A robot's forearm rolls about its own length in one large bearing at the elbow. This part holds that bearing. Distances are along the roll axis from the elbow's front face.

- The elbow's face has a recess 116 mm across, a rubber ring of about 122 to 126 mm let into it, and twelve M5 threads on a 137 mm circle.
- In the recess the heads of the gearbox's screws, out to 109 mm across, end 7 mm below the face.
- The bearing's outer ring is 120 mm across and lies from 11 to 27 mm.
- A retainer follows. Its 120 mm spigot, with a rubber ring, presses on the bearing, and its flange starts at 34 mm. The same twelve screws hold it.
- A shaft 88 mm across turns inside.
- A fixed plate passes 76 mm above the axis.
- In a crash the joint sees up to 1,640 N m of tilt.
- The room inside holds grease.
- On assembly the gearbox must be able to centre it.
- 300 a year.

The bearing needs a stiff, round seat, so this is a plain ring turned from C45 tube, drilled in a jig and blackened.

Outside it is 150 mm, 1 mm clear of the plate above. That leaves 15 mm of wall round the bearing, with the 5.5 mm screw holes in it and 5.7 mm of steel between each hole and the seat. In a crash the hardest-pulled screw takes 4 × 1,640 / (12 × 0.137) = 4 kN, which an M5 of grade 12.9 bears.

The bearing rests on a shoulder of 104 mm bore, 8 mm clear of the shaft. The ring ends at 33.8 mm, 0.2 mm short of the retainer's flange, so the screws clamp the bearing and not the ring. The mouth opens at 30° to let the retainer's rubber ring in uncut.

A 4 mm spigot of 115.9 mm enters the recess with 0.1 mm of play, which leaves room for centring.

The part in CadQuery (millimetres):

```python
"""Roll housing. Z runs along the roll axis toward the forearm, and the elbow's front face lies at z = 50."""

import math
import cadquery as cq

LEAD_IN = 0.5  # chamfer at every seat and spigot
RAMP, RAMP_ANGLE = 2, 30  # longer lead-in of a seat that an O-ring enters
RAMP_W = RAMP * math.tan(math.radians(RAMP_ANGLE))
MILLED_PLAY = 0.1
CLAMP_GAP = 0.2
CLEAR = {3: 3.4, 4: 4.5, 5: 5.5, 6: 6.6, 8: 9, 10: 11, 16: 18}
HEAD_FRONT = 50
RING_D = 150
RING_END = 84
ROLL_BEARING_X = 61
ROLL_BEARING = (80, 120, 16)
WAVE_4_FLANGE_D = 115  # hollow unit 25, whose output the roll bearing carries

RING_BORE = 104
RING_FACE = RING_END - CLAMP_GAP

bore_r = RING_BORE / 2
spigot_r = (WAVE_4_FLANGE_D + 1 - MILLED_PLAY) / 2
ring_r = RING_D / 2
seat_r = ROLL_BEARING[1] / 2

RING = [
    (bore_r, HEAD_FRONT - 4 + 0.5),
    (bore_r + 0.5, HEAD_FRONT - 4),
    (spigot_r - LEAD_IN, HEAD_FRONT - 4),
    (spigot_r, HEAD_FRONT - 4 + LEAD_IN),
    (spigot_r, HEAD_FRONT),
    (ring_r - 0.5, HEAD_FRONT),
    (ring_r, HEAD_FRONT + 0.5),
    (ring_r, RING_FACE - 0.5),
    (ring_r - 0.5, RING_FACE),
    (seat_r + RAMP_W, RING_FACE),
    (seat_r, RING_FACE - RAMP),
    (seat_r, ROLL_BEARING_X),
    (bore_r, ROLL_BEARING_X),
]

piece = cq.Workplane("XZ").polyline(RING).close().revolve(360, (0, 0), (0, 1))

# screws
piece = (
    piece.faces(">Z")
    .workplane(origin=(0, 0, RING_FACE))
    .polarArray(137 / 2, 15, 360, 12)
    .hole(CLEAR[5])
)

result = piece
```
